One of these goes on each end of a servomotor's stator stack, 12,000 a year. It keeps the coils off the iron, guides the wire while it is wound, and at the rear carries a wiring board.

From the stack's end face and axis: the stack has a 105 bore, twelve parallel teeth 15 wide, slots from 55 out to 75.4 measured along the tooth, and 3.6 wide slot mouths. Four 3 mm holes lie on a 160.6 circle behind teeth at 0, 90, 180 and 270°. Slot films stand out by 2. Each coil has four layers of 1.5 wire at 1.58 pitch, and its head reaches 16.1 high. The board (163 outside, 112 bore) lies 17 high, on four 2.2 thread-forming screws at radius 78.5, at 30° and its quarter turns. At the front the part enters a housing with a 166 bore, but only 3 deep; beyond that the cast wall narrows from 163.7 to 163.2 at 17 from the stack. Winding heat is about 130 °C.

Hot copper and thin walls point to PPS-GF40, injection moulded. The bosses reach 162 across at most and clear the cast wall at the front end by 0.8, so one shape serves both ends.

A 1.8 plate follows the teeth and slots, 164.6 outside to sit in the 166 bore, within its 3 depth. On each tooth stands a post with its top corners rounded to 7.5, so the wire turns in a smooth bow instead of over a sharp edge. The posts are hollowed from the seating face, since solid ones would sink and warp.

An inner fence 16.5 high and an outer one of 17 hold the 16.1 high coil heads, and the outer height keeps the board off the wire. Slits of 4.2 in the inner fence let the wire through at the slot mouths.

Four pegs enter the 3 mm holes. They are 2.8 along the circle but only 2 across it, so shrinkage may vary and they still go in.

The part in build123d (millimetres):

```python
"""End insulator. A plate that follows the stack's teeth and slots, with a hollow winding post on each tooth, between an inner and an outer fence."""

import functools
import math
from build123d import *

STATOR_D = 170
STATOR_BORE = 105
TEETH, TOOTH_W, SLOT_FLOOR, SLOT_ROOF, SLOT_MOUTH = 12, 15, 75.4, 55, 3.6
PITCH = 360 / TEETH
PEG_CIRCLE = 160.6
PEG = (2.8, 2, 2.5)  # along the circle, across it, high: flattened, so that the insulator's shrinkage may vary
LINER_T = 0.35
LINER_OVER = 2
LINER_R = 0.65
WIRE_D = 1.5
COIL_R = TOOTH_W / 2 + LINER_T + WIRE_D / 2 + 0.02
INSULATOR_D, INSULATOR_WALL, INSULATOR_H = 164.6, 1.8, 17
POST_TOP = LINER_OVER + COIL_R - WIRE_D / 2
RING_SCREW_R = 78.5
RING_BOSS_D = 5
RING_PILOT = (1.9, 6.5)
UP = (Align.CENTER, Align.CENTER, Align.MIN)
DOWN = (Align.CENTER, Align.CENTER, Align.MAX)


def polar(r, angle):
    return r * math.cos(math.radians(angle)), r * math.sin(math.radians(angle))


def pinwheel(x, y):
    """The point and its three quarter turns."""
    return [(x, y), (-y, x), (-x, -y), (y, -x)]


def at(z, points):
    return [(x, y, z) for x, y in points]


def half_section(points):
    """A face in the XZ plane through (radius, z) points; a third number rounds that corner."""
    with BuildSketch(Plane.XZ) as section:
        Polygon(*[p[:2] for p in points], align=None)
        for p in points:
            if len(p) == 3:
                fillet(section.vertices().sort_by_distance((p[0], p[1], 0))[0], p[2])
    return section.sketch


PEGS = [polar(PEG_CIRCLE / 2, 90 * k) for k in range(4)]
RING_SCREWS = pinwheel(*polar(RING_SCREW_R, PITCH))


def slot_corners(inset=0.0, roof=SLOT_ROOF):
    """A slot about +x, from one end of its roof over the floor to the other; inset moves flanks and floor inward."""
    c, s = polar(1, PITCH / 2)
    flank, floor = TOOTH_W / 2 + inset, SLOT_FLOOR - inset
    side = [(roof, (roof * s - flank) / c), (floor * c + flank * s, floor * s - flank * c)]
    return [*[(x, -y) for x, y in side], (floor / c, 0), *side[::-1]]


@functools.cache
def slots():
    with BuildSketch() as one:
        Polygon(*slot_corners(), align=None)
        fillet(one.vertices().filter_by(lambda v: v.X > SLOT_ROOF + 1), LINER_R + LINER_T)
        fillet(one.vertices().filter_by(lambda v: v.X < SLOT_ROOF + 1), 0.3)
        with Locations((STATOR_BORE / 2 + 1, 0)):
            Rectangle(6, SLOT_MOUTH)
    with BuildSketch() as all_slots:
        with PolarLocations(0, TEETH, PITCH / 2):
            add(one.sketch)
    return all_slots.sketch


@functools.cache
def boss_hollows():
    with BuildPart() as hollows:
        with Locations(RING_SCREWS):
            Cone(1.4, 1.2, INSULATOR_H / 2, align=UP)
    return hollows.part


@functools.cache
def post_hollow():
    with BuildPart() as hollow:
        with BuildSketch():
            with Locations(((SLOT_ROOF + SLOT_FLOOR) / 2, 0)):
                Rectangle(SLOT_FLOOR - SLOT_ROOF, TOOTH_W)
        extrude(amount=POST_TOP, taper=1)
        with BuildSketch(Plane.YZ):
            with Locations((0, -1)):
                Ellipse(TOOTH_W / 2 - INSULATOR_WALL + 0.3, POST_TOP - INSULATOR_WALL + 1)
        extrude(amount=STATOR_D, mode=Mode.INTERSECT)
    return hollow.part


inner, r, wall = STATOR_BORE / 2 + 0.3, TOOTH_W / 2, INSULATOR_WALL
with BuildPart(mode=Mode.PRIVATE) as post:
    with BuildSketch(Plane.YZ.offset(inner + 0.6)):
        with Locations((0, POST_TOP - r)):
            Circle(r)
        Rectangle(TOOTH_W, POST_TOP - r, align=(Align.CENTER, Align.MIN))
        split(bisect_by=Plane.XZ, keep=Keep.BOTTOM)
    extrude(amount=SLOT_FLOOR + 1 - inner - 0.6)
with BuildPart() as insulator:
    with BuildSketch():
        Circle(INSULATOR_D / 2)
        Circle(inner, mode=Mode.SUBTRACT)
        add(slots(), mode=Mode.SUBTRACT)
    extrude(amount=wall)
    revolve(half_section([(inner, wall), (SLOT_ROOF - 0.15, wall), (SLOT_ROOF - 0.45, INSULATOR_H - 0.5), (inner + 0.3, INSULATOR_H - 0.5)]), Axis.Z)
    with BuildSketch(Plane.XY.offset(INSULATOR_H)):
        with PolarLocations(STATOR_BORE / 2 + 1, TEETH, PITCH / 2):
            Rectangle(4, SLOT_MOUTH + 0.6)
    extrude(amount=wall - INSULATOR_H, taper=1, mode=Mode.SUBTRACT)
    with BuildSketch(Plane.XY.offset(wall)):
        with PolarLocations(SLOT_FLOOR + 1.15, TEETH):
            Rectangle(2.2, 30)
    extrude(amount=INSULATOR_H - wall, taper=1)
    with PolarLocations(0, TEETH):
        add(post.part)
        add(post_hollow(), mode=Mode.SUBTRACT)
    with Locations(at(wall, RING_SCREWS)):  # bosses for the wiring board's screws
        Cone(RING_BOSS_D / 2, RING_BOSS_D / 2 - 0.2, INSULATOR_H - wall, align=UP)
    with Locations(at(INSULATOR_H, RING_SCREWS)):
        Cone(RING_PILOT[0] / 2 - 0.06, RING_PILOT[0] / 2, RING_PILOT[1], align=DOWN, mode=Mode.SUBTRACT)
    add(boss_hollows(), mode=Mode.SUBTRACT)
    with BuildSketch():
        with PolarLocations(PEG_CIRCLE / 2, len(PEGS)):
            SlotOverall(*PEG[:2], rotation=90)
    extrude(amount=-PEG[2], taper=2)

result = insulator.part
```
